- Ballast for a drone's flight controller, which floats on foam so that rotor vibration doesn't reach its gyroscope.
- The board is 57 x 39 and weighs 14 g. Its foam gives about 3.5 N/mm in all. The rotors excite it at 80 to 110 Hz; the resonance should lie below 50 Hz.
- Datum: the board's centre. Four posts at (±23, -14) and (±8, 14) carry foam washers 8.5 across.
- The board may sway 1 mm any way, and nothing may touch then.
- There are 3.7 mm between the board's underside and the floor. Double-sided insulating tape, 0.2 thick, holds the ballast to that underside.
- The added mass should sit near the middle of the posts.
- 400 a year.

Bare, the board would resonate at √(3500 / 0.014) / 2π = 80 Hz, exactly at the rotors' hover speed. To get below 50 Hz the total must reach 36 g.

In 3.7 mm of height that calls for a dense material: steel sheet, 2 thick. With its tape it leaves 1.5 over the floor, more than the sway. It covers nearly the whole board, 55 x 37, and is cut away round the posts. About 1,565 mm² × 2 × 7.85 gives 25 g. The total of 39 g brings the resonance to 48 Hz.

The cut-outs keep 5.5 from each post's centre, which is 1.25 from the foam and so more than the sway. The front notches sit at the corners and the rear one in the middle, following the posts. The areas nearly balance: the centre of mass lies 0.6 from the board's centre.

A flat outline like this is laser-cut from DC01, tumbled and zinc plated against rust.

The part in build123d (millimetres):

```python
"""Gyro weight. Under the flight controller, balanced between its four posts; its insulating tape has the same outline"""

from build123d import *

PILOT_SIZE = (57, 39)
PILOT_HOLES = [(23, -14), (8, 14)]
SOFT_WASHER = (8.5, 4.6, 5)
WEIGHT_T = 2
SWAY = 1


def outline(points, plane=Plane.XY):
    """A sketch through corners (a, b), or (a, b, radius) where they are rounded."""
    corners = [p[:2] for p in points]
    if sum(a[0] * b[1] - a[1] * b[0] for a, b in zip(corners, corners[1:] + corners[:1])) < 0:
        corners.reverse()
    with BuildSketch(plane) as sketch:
        Polygon(*corners, align=None)
        for a, b, radius in (p for p in points if len(p) == 3):
            fillet(sketch.vertices().sort_by_distance((a, b, 0))[0], radius)
    return sketch.sketch


def symmetric(half):
    return [*half, *((-p[0], *p[1:]) for p in reversed(half))]


thick = WEIGHT_T

(front_x, front_y), (rear_x, rear_y), clear = *PILOT_HOLES, SOFT_WASHER[0] / 2 + SWAY + 0.25
x, y = PILOT_SIZE[0] / 2 - 1, PILOT_SIZE[1] / 2 - 1
with BuildPart() as weight:
    extrude(outline(symmetric([(front_x - clear, -y, 2), (front_x - clear, front_y + clear, 2), (x, front_y + clear, 2), (x, y, 2),
                               (rear_x + clear, y, 2), (rear_x + clear, rear_y - clear, 2)])), -thick)

result = weight.part
```
